A camera gimbal hangs by its pan shaft, and this plate has to hold that shaft on four rubber mounts. Datum: the shaft's axis, and the plane of the mounts' upper faces.

The mounts are 15 mm across, at (±50, ±50), each with an M4 stud 10 mm long. The shaft's flat end lies in the same plane and is 24 mm across. It has four M3 threads on a 17 mm circle and a spigot 10.96 mm in diameter and 2 mm high. A cable comes up through its middle. A battery tray lies 15 mm above the plane, and 6 mm posts stand at (±74, ±52).

The shaft carries 3.4 kg, at up to 3 g, and 0.7 N m of motor torque. We need 100 a year.

Mounts and shaft end share one plane, so a flat plate will do. I cut it by laser from 2.5 mm 7075 and ream only the 11 mm centre hole. That leaves 0.04 mm of play on the spigot, which centres the shaft while the screws merely clamp.

Load runs from the centre to four corners, so the plate is a cross of two 28 mm bars. The metal between them would carry little. Each arm takes 25 N at 3 g. Where the arm reaches its plain width, 34 mm from the centre, the moment is 25 × 36.7 = 918 N mm, or 31 MPa. Fillets of 20 mm widen the crossing, where the moment is highest.

The round ends stay 7 mm clear of the posts. The four M3 holes leave 1.3 mm to the centre hole, which is thin, but the shaft's face backs it.

CAD program (CadQuery, mm):

```python
"""Gimbal plate. Stands on the rubber mounts, and holds the pan drive's shaft, round which the drive turns."""

import math
import cadquery as cq

PLATE_T = 2.5
M3_CLEAR, M4_CLEAR = 3.4, 4.5
ISOLATOR_AT = 50
OUTPUT_PCD = 17
SPIGOT_D = 11


def arm(angle):
    return cq.Workplane("XY").slot2D(2 * math.sqrt(2) * ISOLATOR_AT + 28, 28, angle).extrude(PLATE_T)


plate = (
    arm(45)
    .union(arm(135))
    .edges("|Z")
    .filter(lambda e: math.hypot(e.Center().x, e.Center().y) < ISOLATOR_AT)
    .fillet(20)
)

result = (
    plate.faces(">Z")
    .workplane(origin=(0, 0, 0))
    .rarray(2 * ISOLATOR_AT, 2 * ISOLATOR_AT, 2, 2)
    .hole(M4_CLEAR)
    .polarArray(OUTPUT_PCD / 2, 45, 360, 4)
    .hole(M3_CLEAR)
    .pushPoints([(0, 0)])
    .hole(SPIGOT_D)
)
```
